The upright ram of our panel feeder is a rectangular steel tube, and its upper end is open. Sanding dust falls in there all day. Close it for good.

The tube measures 101.6 x 152.4 mm outside, with a 4.76 mm wall and 12 mm outer corner radii. Its end is sawn square. The tube is mild steel and is painted as a weldment, together with your part. It has other openings lower down, so this end need not breathe.

The closure carries no working load, but should stand a dropped spanner. Neither it nor its joint may stand out past the tube's sides. We build 40 rams a year, one closure each.

A flat plate welded on the tube's end is enough. It is laser-cut from 4.76 mm S235, which matches the tube's wall, welds to it readily and will not dent under a dropped tool.

The outline is what matters. The plate measures 95.6 x 146.4 mm, 3 mm less than the tube on every side. This leaves a land on the tube's end for a fillet weld, which then stays inside the tube's outline. A plate of full size would have its weld on the sides, where nothing may stand out.

The tube's opening is 92.1 x 142.9 mm, so the plate still overlaps the wall by 1.8 mm all round. Its 9 mm corners share their centres with the tube's corners, and the land keeps its width there. There are no holes, as the tube vents elsewhere.

The part in FreeCAD (millimetres):

```python
"""Ram cap."""

import FreeCAD as App
import Part
from FreeCAD import Vector

bracket_t = 4.76
cap_inset = 3
ram_w = 101.6
ram_d = 152.4
ram_r = 12


def plate_outline(w, h, r):
    """A rounded rectangle."""
    x, y = w / 2, h / 2
    k = r * (1 - 0.5 ** 0.5)
    edges = [
        Part.makeLine(Vector(-x + r, -y, 0), Vector(x - r, -y, 0)),
        Part.Arc(Vector(x - r, -y, 0), Vector(x - k, -y + k, 0), Vector(x, -y + r, 0)).toShape(),
        Part.makeLine(Vector(x, -y + r, 0), Vector(x, y - r, 0)),
        Part.Arc(Vector(x, y - r, 0), Vector(x - k, y - k, 0), Vector(x - r, y, 0)).toShape(),
        Part.makeLine(Vector(x - r, y, 0), Vector(-x + r, y, 0)),
        Part.Arc(Vector(-x + r, y, 0), Vector(-x + k, y - k, 0), Vector(-x, y - r, 0)).toShape(),
        Part.makeLine(Vector(-x, y - r, 0), Vector(-x, -y + r, 0)),
        Part.Arc(Vector(-x, -y + r, 0), Vector(-x + k, -y + k, 0), Vector(-x + r, -y, 0)).toShape(),
    ]
    return Part.Face(Part.Wire(edges))


def cap(w, h, r):
    """Closes a tube, a little smaller than it to leave a land for the weld; the tube vents by its screw holes."""
    outline = plate_outline(w - 2 * cap_inset, h - 2 * cap_inset, r - cap_inset)
    return outline.extrude(Vector(0, 0, bracket_t))


def make_ram_cap():
    return cap(ram_w, ram_d, ram_r)


result = make_ram_cap()
Part.show(result)
```
